Two bearings and a spacer sit on a hollow aluminium shaft, and something has to clamp their inner rings there with about 500 N while leaving the shaft open. That's your part: one per motor, 3,000 a year.

Set z = 0 on the rear inner ring's outer face, positive away from the shaft. The inner ring is 17 mm bore, 18.8 mm outside. The fixed outer ring starts at 21.4 mm diameter in the same plane; its shield reaches in almost to the inner ring, 0.3 mm lower. The shaft ends at z -0.6. It has an M15 x 0.5 internal thread down to z -4.3, then a relief to z -5.4.

A 12.5 mm capsule must pass. Alternatively a bush of 12.66 mm, with a small conical head of 13.1 mm, is bonded inside, flush with your outer face. A sensor hangs at z 2.3. Repairers must be able to undo the part by hand after years in dry air.

A hollow flanged screw does the clamping and keeps the way through. It is turned from 6061, the shaft's own metal, with thread, bearing face and bore in one chucking so that the flange bears squarely on the ring.

The flange is 20 mm across: it covers the inner ring and stays 0.7 mm a side inside the fixed outer ring and 0.3 mm clear of its shield. At 1.3 mm thick it leaves 1 mm to the sensor. The stem is 4.1 mm long and ends before the shaft's relief, with 2.7 mm of full thread engaged, five turns.

A neck of 14.3 mm behind the flange lets the thread run out. It has the stem's thinnest wall, 0.8 mm, and 500 N over 34 mm² is 15 MPa.

The bore is 12.7 mm, and its 0.3 mm chamfer seats the bush's cone. Two blind holes of 1.5 mm, 0.8 mm deep, take a pin spanner without standing out toward the sensor.

The shape alone doesn't keep the screw tight, and bare 6061 galls on 6061, which could seize it for good. So the stem's clean thread gets a drop of low-strength threadlocker before the screw goes in: it lubricates while wet, locks once cured and still yields to the pin spanner. Aluminium cures it slowly, so the motor stands for a day before it first runs.

The part in build123d (millimetres):

```python
"""Lock ring. A hollow screw that clamps both inner rings and their spacer on the shaft; z = 0 bears on the rear inner ring."""

import math
from build123d import *

BORE_D = 12.7  # straight through shaft and lock ring; takes the bush or the 12.5 mm capsule
LEAD_IN = 0.3
BREAK = 0.2
LOCK_THREAD = 15  # M15 x 0.5; goes in with a drop of low-strength threadlocker
RELIEF_W = 1.1
LOCK_D, LOCK_FLANGE_H, LOCK_STEM_L, LOCK_RELIEF_D = 20, 1.3, 4.1, 14.3
SPANNER_PCD = 15.6
SPANNER_D = 1.5
SPANNER_DEPTH = 0.8


def polar(radius, angle):
    return radius * math.cos(math.radians(angle)), radius * math.sin(math.radians(angle))


def bolt_circle(pcd, count, start):
    return [polar(pcd / 2, start + k * 360 / count) for k in range(count)]


SPANNER_HOLES = bolt_circle(SPANNER_PCD, 2, 0)


def half_section(*corners):
    """The sketch to revolve, from corners (diameter, z) or (diameter, z, chamfer)."""
    with BuildSketch(Plane.XZ) as section:
        Polygon(*[(c[0] / 2, c[1]) for c in corners], align=None)
        for d, z, size in (c for c in corners if len(c) == 3):
            chamfer(section.vertices().sort_by_distance((d / 2, z, 0))[0], size)
    return section.sketch


with BuildPart() as lock:
    revolve(half_section(
        (BORE_D, -LOCK_STEM_L), (LOCK_THREAD, -LOCK_STEM_L, LEAD_IN), (LOCK_THREAD, -RELIEF_W), (LOCK_RELIEF_D, -RELIEF_W),
        (LOCK_RELIEF_D, 0), (LOCK_D, 0), (LOCK_D, LOCK_FLANGE_H, BREAK), (BORE_D, LOCK_FLANGE_H, LEAD_IN)), Axis.Z)
    with Locations(*[(x, y, LOCK_FLANGE_H) for x, y in SPANNER_HOLES]):
        Hole(SPANNER_D / 2, SPANNER_DEPTH)

result = lock.part
```
